A charging dock guides its robot home with infrared beams sent through its front, and this part is the front that they pass. It fills an opening 108 mm wide between 50 and 97.5 mm above the floor, in a housing whose front is hollow with a radius of 217 mm. Two 19 V contact leaves, 8 mm wide and 0.3 mm thick, come through it 77.8 mm up; measured from the middle of the front, each crosses a point 8.5 mm forward and 44.5 mm to its side, spreads by 14.7° towards the back, and meets the robot 22 mm forward. As little of the leaves as possible should lie bare to fingers, and they are pushed in from the front. The dock lives indoors at floor level; 100,000 are made a year.

Dark polycarbonate passes infrared, hides what lies behind and stands kicks. It is injection moulded in a polished mould that opens to the front.

The wall is 2 mm thick and follows the housing's hollow face, with a gap of 0.15 mm at each side.

Without cover, about 18 mm of each leaf would lie bare. A sleeve round each leaf reaches 14.5 mm forward and leaves about 8 mm, enough for the robot to meet the leaf's end.

The slots run straight to the front, because the mould draws that way, while the leaves cross them at 14.7°. Over the slot's 12 mm a leaf shifts by 3.1 mm and is 8.3 mm across, 11.4 mm together. The slots are therefore 13 mm wide. Their height of 2.2 mm lets the leaf bend a little. The sleeves' walls are 1.3 to 1.4 mm at the tip and thicken towards the window for draft.

The part in CadQuery (millimetres):

```python
"""Dock window."""

import math

import cadquery as cq

SIDES = (-1, 1)
DRAFT = 0.6
WALL = 2
CONTACT_W = 8
CONTACT_T = 0.3
CONTACT_Z = 78
SLEEVE = (-14.5, 44.5)
DOCK_FRONT = (-9.5, 63.5)
DOCK_SEAM_Z = 50
DOCK_TOP_Z = 100
DOCK_WINDOW_HALF = 54
DOCK_WINDOW_Z = 97.5
PLAY = 0.15

SLEEVE_CENTRES = [(side * SLEEVE[1], CONTACT_Z - CONTACT_T / 2) for side in SIDES]


def dock_front(inset, depth):
    """The curved front of the dock, from the inset to the depth. It leans back by the draft."""
    fx, fy = DOCK_FRONT
    radius = (fx**2 + fy**2) / (2 * abs(fx))
    lean = (DOCK_TOP_Z - DOCK_SEAM_Z) * math.tan(math.radians(DRAFT))
    return (
        cq.Workplane("XZ")
        .polyline([
            (inset, DOCK_SEAM_Z),
            (depth, DOCK_SEAM_Z),
            (depth + lean, DOCK_TOP_Z),
            (inset + lean, DOCK_TOP_Z),
        ])
        .close()
        .revolve(40, (-radius, 0), (-radius, 1))
        .rotate((-radius, 0, 0), (-radius, 0, 1), -20)
    )


def dock_window_room(play=0):
    x0, x1 = -25, 3.6
    return (
        cq.Workplane("XY", origin=((x0 + x1) / 2, 0, DOCK_SEAM_Z))
        .rect(x1 - x0, 2 * (DOCK_WINDOW_HALF - play))
        .extrude(DOCK_WINDOW_Z - play / 3 - DOCK_SEAM_Z, taper=DRAFT)
    )


def sleeves():
    outline = cq.Sketch().rect(CONTACT_W + 7.6, 5).vertices().fillet(1.5)
    return (
        cq.Workplane("YZ", origin=(SLEEVE[0], 0, 0))
        .pushPoints(SLEEVE_CENTRES)
        .placeSketch(outline)
        .extrude(-SLEEVE[0], taper=-2)
    )


def contact_slots():
    return (
        cq.Workplane("YZ", origin=(SLEEVE[0], 0, 0))
        .pushPoints(SLEEVE_CENTRES)
        .rect(CONTACT_W + 5, 2.2)
        .extrude(1 - SLEEVE[0], taper=DRAFT)
    )


def make_dock_window():
    return (
        dock_front(0, 20)
        .union(sleeves())  # sleeves round the contacts
        .cut(dock_front(WALL, 30))
        .intersect(dock_window_room(PLAY))
        .cut(contact_slots())
    )


result = make_dock_window()
```
